Lift-out filter of a pool cleaner: at least 2.5 litres, 1 kg wet, 16 m³/h, grains of 0.15 mm held. Datum: pump axis, front -y, z above the floor.

- Pump: a shroud 67 mm across rises through the middle to z 205, then a 62.6 mm grille. Three ribs on the grille reach out to 67 mm across and end at z 214.1; the basket must lie over them, so that the jet can't lift the grille. The motor box lies below z 93.
- Deck: carries the rim at z 196 round a well of x ±111, y -85 to 114. In front, its plate at z 187.6 has the inlet, 203 x 25 mm at y -103, and four 8 mm holes in line with the flap's screws, for their posts.
- Inlet flap: lies at z 190 under a strip with 2.9 mm screws at x ±28 and ±84, y -124.
- Lid: presses a 7 mm wide gasket, squeezed to 3.3 mm, down to z 198.4 along x ±113.5, y -134 to 116.5. Two 30 mm wide hooks grip at y ±146.6, z 196.
- Outlet funnel: presses a 75 mm ring gasket down to z 216.7.
- Rinsed with a hose; stands on the ground when out.
- 30,000 a year.

The pump comes up through the middle, so the basket is a ring: a tapered box with a hollow cone over the shroud. It holds 3.0 litres below its rim.

Grains of 0.15 mm need cloth, here 100 micron mesh. An ABS frame is injection moulded onto six cloths: four walls, floor and cone. That leaves no glued edge to peel. The cloths lie on the dirty side, so the flow presses them on the ribs, and a sill and six covering ribs hold the cone's cloth from outside. Some 750 cm² of windows keep the flow near 6 cm/s.

Walls are 2 mm and lean outward by 4 degrees or more, so debris tips out and the core draws.

- The cone has six flats, is 88 mm wide across them at its foot, and opens at the top with a 64.6 mm bore.
- A front pan with four screw posts takes the flap over the inlet.
- A ledge inside the raised rim carries the lid's gasket, and ribbed beads front and rear take the hooks.
- A foot rim, 2.5 mm high, keeps the floor cloth off the ground.

CAD program (CadQuery, mm):

```python
"""Filter basket. Moulded onto its six cloths. They lie flush on the dirty side, so that the flow presses them on the ribs; a sill and six covering ribs hold the cone's cloth from outside too."""

import math
import cadquery as cq

WALL = 2.6
DRAFT = 0.6
PILOT = {2.9: 2.3, 3.5: 2.7, 4.2: 3.3}  # cored holes for thread-forming screws
THIN_CORNER = 0.8
ROOT = 0.5
SIDES = (-1, 1)
BELLY_Z = 15
TUB_TOP = 185
INLET_W, INLET_Y, INLET_D = 212, -52, 29
FLOOR_Z = BELLY_Z + WALL
DECK_TOP = TUB_TOP + WALL
SEAT_Z = 196
DUCT = [(FLOOR_Z, INLET_Y, INLET_W, INLET_D), (62, -81, 200, 22), (TUB_TOP, -103, 203, 25)]  # z, y, clear width and depth
FLAP_T = 1.5
FUNNEL_Z = 220
LUG_Y = 150.5
LUG_Z = 206
LUG_W = 30
BASKET_Z, BASKET_WALL, RIM_TOP, MESH_T = 98, 2, 203, 0.3
BASKET_FLOOR, BASKET_MOUTH = (99, -62, 104), (108, -82, 111)  # inside: half width, front, rear
LEDGE_Z = SEAT_Z + 2.4
CONE_FOOT_R, CONE_TOP_R, CONE_ROUND, CONE_BORE, CONE_WINDOW_TOP, CONE_RIBS = 44, 35.6, 35, 64.6, 204, 6
SILL_R, SILL_TOP, BASKET_FOOT, MESH_SEAM = 49, 106, 2.5, 1.5
SEAL_X, SEAL_FRONT, SEAL_REAR, SEAL_CORNER, GASKET_T, GASKET_W, GASKET_SQUEEZE = 113.5, -134, 116.5, 14, 5, 7, 1.7
CONE_TOP = FUNNEL_Z - GASKET_T + GASKET_SQUEEZE
FLAP_X = 104.5
FLAP_Y = (-129, -88)
FLAP_Z = DECK_TOP + 2.4
FLAP_SQUEEZE = 0.25
STRIP_Y = -124
STRIP_HOLES = (-84, -28, 28, 84)
FLAP_POST_D = 5
FLAP_SCREWS, STRIP_Z = [(x, STRIP_Y) for x in STRIP_HOLES], FLAP_Z + FLAP_T - FLAP_SQUEEZE
CATCH_Y, HOOK_REACH = 146.6, 2.7
HOOK_TIP = (CATCH_Y - HOOK_REACH - LUG_Y, SEAT_Z - LUG_Z)
HOOK_ROOT = (CATCH_Y - LUG_Y, -math.sqrt(math.hypot(*HOOK_TIP) ** 2 - (CATCH_Y - LUG_Y) ** 2))


def tan(degrees):
    return math.tan(math.radians(degrees))


def polar(radius, degrees):
    return radius * math.cos(math.radians(degrees)), radius * math.sin(math.radians(degrees))


def outline(corners, inset=0.0, z=0.0):
    """A closed wire through corners (x, y) or (x, y, radius), moved inward by inset."""
    points = [cq.Vector(c[0], c[1], z) for c in corners]
    hand = math.copysign(1, sum(p.cross(q).z for p, q in zip(points, points[1:] + points[:1])))
    turns = []
    for k, (corner, p) in enumerate(zip(corners, points)):
        a, b = (p - points[k - 1]).normalized(), (points[(k + 1) % len(points)] - p).normalized()
        p = p + cq.Vector(0, 0, hand).cross(a + b) * (inset / (1 + a.dot(b)))
        if len(corner) > 2:
            radius, half = max(corner[2] - inset * math.copysign(1, hand * a.cross(b).z), 0.2), math.acos(a.dot(b)) / 2
            turns.append((p - a * (radius * math.tan(half)), p + (b - a).normalized() * (radius * (1 / math.cos(half) - 1)), p + b * (radius * math.tan(half))))
        else:
            turns.append((p,))
    edges = []
    for turn, following in zip(turns, turns[1:] + turns[:1]):
        if len(turn) > 1:
            edges.append(cq.Edge.makeThreePointArc(*turn))
        edges.append(cq.Edge.makeLine(turn[-1], following[0]))
    return cq.Wire.assembleEdges(edges)


def span(x0, x1, y0, y1, radius=0):
    return [(x, y, radius) if radius else (x, y) for x, y in ((x0, y0), (x1, y0), (x1, y1), (x0, y1))]


def rect(width, depth, radius=0, at=(0, 0)):
    return span(at[0] - width / 2, at[0] + width / 2, at[1] - depth / 2, at[1] + depth / 2, radius)


def both_sides(half):
    """An outline from its right half."""
    return half + [(-c[0], *c[1:]) for c in half[::-1] if c[0]]


def loft(sections):
    return cq.Workplane(obj=cq.Solid.makeLoft(sections, True))


def prism(corners, z0, z1, draft=0.0, inset=0.0):
    """An outline drawn from z0 to z1; it narrows on the way by the draft angle."""
    if not draft:
        return cq.Workplane(obj=cq.Solid.extrudeLinear(outline(corners, inset, z0), [], cq.Vector(0, 0, z1 - z0)))
    return loft([outline(corners, inset, z0), outline(corners, inset + abs(z1 - z0) * tan(draft), z1)])


def turned(profile):
    """An outline (radius, z) revolved about z."""
    return cq.Workplane("XZ").polyline(profile).close().revolve(360, (0, 0, 0), (0, 1, 0))


def rod(d, z0, z1, draft=0.0, at=(0, 0)):
    return turned([(0, z0), (d / 2, z0), (d / 2 - abs(z1 - z0) * tan(draft), z1), (0, z1)]).translate((*at, 0))


def pilot(screw, mouth, floor, at=(0, 0)):
    """The cored hole for a thread-forming screw, with its lead-in."""
    r, way = PILOT[screw] / 2, math.copysign(1, floor - mouth)
    profile = [(0, mouth), (r + 0.45, mouth), (r + 0.05, mouth + 0.5 * way), (r + 0.05 - abs(floor - mouth) * tan(DRAFT), floor), (0, floor)]
    return turned(profile).translate((*at, 0))


def inside_corners(part, z):
    """The edges along which two faces meet in a sharp inside corner and that lie level at z."""
    solid, corners = part.val(), []
    for edge in part.edges().vals():
        if any(abs(edge.positionAt(t).z - z) >= 0.01 for t in (0, 0.5, 1)):
            continue
        faces = edge.ancestors(solid, "Face").Faces()
        if len(faces) == 2:
            middle = edge.positionAt(0.5)
            a, b = (face.normalAt(middle) for face in faces)
            if a.cross(b).Length > 0.7 and solid.isInside(middle + (a - b) * 0.01):
                corners.append(edge)
    return corners


def duct_section(row):
    z, y, width, depth = row
    return rect(width, depth, 4, (0, y))


def basket_plan(z):
    t = (z - BASKET_Z - BASKET_WALL) / (SEAT_Z - BASKET_Z - BASKET_WALL)
    return [a + (b - a) * t for a, b in zip(BASKET_FLOOR, BASKET_MOUTH)]


def basket_body(inset, z0, z1):
    return loft([outline(span(-x, x, front, rear, 6), inset, z) for z in (z0, z1) for x, front, rear in [basket_plan(z)]])


def basket_wall(which):
    """A plane on the inside of that wall: x along it, y up it, z out of the basket."""
    (x0, f0, r0), (x1, f1, r1) = basket_plan(BASKET_Z), basket_plan(SEAT_Z)
    out, low, high = {"left": ((-1, 0), x0, x1), "right": ((1, 0), x0, x1), "front": ((0, -1), -f0, -f1), "rear": ((0, 1), r0, r1)}[which]
    out, middle = cq.Vector(*out, 0), cq.Vector(0, (f0 + r0) / 2 if out[0] else 0, 0)
    return cq.Plane(
        origin=middle + out * low + cq.Vector(0, 0, BASKET_Z),
        xDir=cq.Vector(0, 0, 1).cross(out),
        normal=out * (SEAT_Z - BASKET_Z) - cq.Vector(0, 0, high - low),
    )


def on_wall(which, tool):
    return cq.Workplane(obj=tool.val().moved(cq.Location(basket_wall(which))))


MESH_H = 84
SIDE_MESH, END_MESH = [(-76, 3, 2), (76, 3, 2), (76, MESH_H, 2), (-76, MESH_H, 2)], span(-92, 92, 3, MESH_H, 2)
FLOOR_MESH, FLOOR_MESH_HOLE = span(-97, 97, BASKET_FLOOR[1] + 1, BASKET_FLOOR[2] - 1, 6), 2 * SILL_R + 1
BASKET_FLOOR_Z = BASKET_Z + BASKET_WALL
CONE_MESH = (BASKET_FLOOR_Z, CONE_WINDOW_TOP + 5)
WALL_MESHES = {"left": SIDE_MESH, "right": SIDE_MESH, "front": END_MESH, "rear": END_MESH}
SEAL_PLAN = span(-SEAL_X, SEAL_X, SEAL_FRONT, SEAL_REAR, SEAL_CORNER)
FLAP_PAN = both_sides([(FLAP_X + 1.2, FLAP_Y[0] - 0.8, 11), (FLAP_X + 1.2, -72)])  # the flap lies low, to open fully under the lid


def cone_r(z):
    return CONE_FOOT_R + (CONE_TOP_R - CONE_FOOT_R) * (z - BASKET_Z) / (CONE_TOP - BASKET_Z)


def cone(wall):
    """Flat behind its six ribs, and of one radius from foot to top between them."""
    section = lambda z: outline([(*polar(cone_r(z) / math.cos(math.pi / CONE_RIBS), k * 360 / CONE_RIBS), CONE_ROUND) for k in range(CONE_RIBS)], -wall, z)
    return loft([section(BASKET_Z), section(CONE_TOP)])


def cone_windows():
    sections = [outline(span(cone_r(z) - 6, cone_r(z) + 6, -0.41 * cone_r(z), 0.41 * cone_r(z)), z=z) for z in (BASKET_Z - 1, CONE_WINDOW_TOP)]
    window = loft(sections).intersect(cone(BASKET_WALL))
    return [window.rotate((0, 0, 0), (0, 0, 1), k * 360 / CONE_RIBS) for k in range(CONE_RIBS)]


def make_cone_mesh():
    """Cut flat and rolled; its ends meet in a rib of the basket."""
    return (
        cone(BASKET_WALL)
        .cut(cone(BASKET_WALL - MESH_T))
        .intersect(prism(rect(120, 120), *CONE_MESH))
        .cut(prism(span(-MESH_SEAM / 2, MESH_SEAM / 2, 0, 60), *CONE_MESH))
    )


floor, rim = BASKET_FLOOR_Z, GASKET_W / 2 + 0.5
foot = span(-BASKET_FLOOR[0], BASKET_FLOOR[0], *BASKET_FLOOR[1:], 6)
cover = loft([outline(span(cone_r(z) + 1, cone_r(z) + BASKET_WALL + 0.8, -half, half), z=z) for z, half in ((floor, 5.4), (CONE_TOP - 1, 4.4))])

basket = basket_body(-BASKET_WALL, BASKET_Z, SEAT_Z).union(prism(SEAL_PLAN, SEAT_Z, RIM_TOP, 1, -rim - 2))
for s, y in zip(SIDES, (SEAL_FRONT, SEAL_REAR)):
    basket = basket.union(prism(span(-22, 22, *sorted((s * CATCH_Y, y)), 2), SEAT_Z, LEDGE_Z))
for s, y in zip(SIDES, (SEAL_FRONT, SEAL_REAR)):  # bead and ribs of each catch
    bead = [(s * (LUG_Y + along), LUG_Z + up) for along, up in (HOOK_ROOT, HOOK_TIP, (HOOK_ROOT[0], HOOK_TIP[1]))]
    rib = [(y, LEDGE_Z - 1), (s * (CATCH_Y - 2), LEDGE_Z - 1), (s * (CATCH_Y - 2.5), LEDGE_Z + 1), (y + s * (rim + 4), RIM_TOP - 0.2), (y, RIM_TOP - 0.2)]
    basket = basket.union(cq.Workplane("YZ").polyline(bead).close().extrude(LUG_W / 2, both=True))
    ribs = cq.Workplane("YZ").polyline(rib).close().extrude(30, both=True)
    for x in (-19, -6.5, 6.5, 19):
        basket = basket.union(ribs.intersect(prism(rect(2, 400, at=(x, 0)), SEAT_Z, RIM_TOP, DRAFT)))
basket = (
    basket.union(prism(FLAP_PAN, SEAT_Z, DECK_TOP, 1, -BASKET_WALL - 0.2))
    .cut(basket_body(0, floor, LEDGE_Z + 0.5))
    .cut(prism(SEAL_PLAN, LEDGE_Z, RIM_TOP, -1, -rim))
    .cut(prism(FLAP_PAN, FLAP_Z, LEDGE_Z, -1))
    .cut(prism(duct_section(DUCT[2]), DECK_TOP, FLAP_Z))
)
for z in (floor, DECK_TOP, FLAP_Z, SEAT_Z, LEDGE_Z):
    basket = basket.newObject(inside_corners(basket, z)).fillet(THIN_CORNER)

for at in FLAP_SCREWS:
    basket = (
        basket.union(rod(FLAP_POST_D, FLAP_Z, STRIP_Z, at=at))
        .union(rod(6.2, DECK_TOP, STRIP_Z - 10.6, 1, at))
        .cut(pilot(2.9, STRIP_Z, STRIP_Z - 9.2, at))
    )

for which, half in (("left", 71), ("right", 71), ("front", 87), ("rear", 87)):
    for s in SIDES:
        for low, high in ((7, 41), (46, MESH_H - 4)):
            basket = basket.cut(on_wall(which, prism(span(*sorted((s * 4, s * half)), low, high, 5), BASKET_WALL + 1, -2, 14)))
    basket = basket.cut(on_wall(which, prism(WALL_MESHES[which], -0.4, MESH_T)))

# it stands on this rim
basket = basket.union(prism(foot, BASKET_Z, BASKET_Z - BASKET_FOOT, 2, -1).cut(prism(foot, BASKET_Z, BASKET_Z - BASKET_FOOT, -2, 0.8)))
basket = basket.newObject(inside_corners(basket, BASKET_Z)).fillet(ROOT)

basket = basket.cut(prism(FLOOR_MESH, floor - MESH_T, floor + 0.4).cut(rod(FLOOR_MESH_HOLE, BASKET_Z, SILL_TOP)))
ring = rod(FLOOR_MESH_HOLE + 8, BASKET_Z, floor)
for s in SIDES:
    for y0, y1 in ((BASKET_FLOOR[1] + 6, -4), (4, BASKET_FLOOR[2] - 6)):
        basket = basket.cut(prism(span(*sorted((s * 4, s * 91)), y0, y1, 5), BASKET_Z, floor).cut(ring))

# the sill, with a fillet all round its foot
plate = rod(2 * SILL_R + 10, floor - 1, floor)
sill = plate.union(rod(2 * SILL_R, floor, SILL_TOP, 3))
sill = sill.newObject(inside_corners(sill, floor)).fillet(ROOT).cut(plate)

basket = basket.union(cone(BASKET_WALL)).union(sill)
for k in range(CONE_RIBS):
    basket = basket.union(cover.rotate((0, 0, 0), (0, 0, 1), (180 + k * 360) / CONE_RIBS))
hollow = cone(0).intersect(rod(120, BASKET_Z, CONE_TOP - BASKET_WALL)).faces(">Z").edges().fillet(THIN_CORNER)
basket = basket.cut(hollow).cut(rod(CONE_BORE, CONE_TOP - 3, CONE_TOP))
for window in cone_windows():
    basket = basket.cut(window)
basket = basket.cut(make_cone_mesh())

result = basket
```
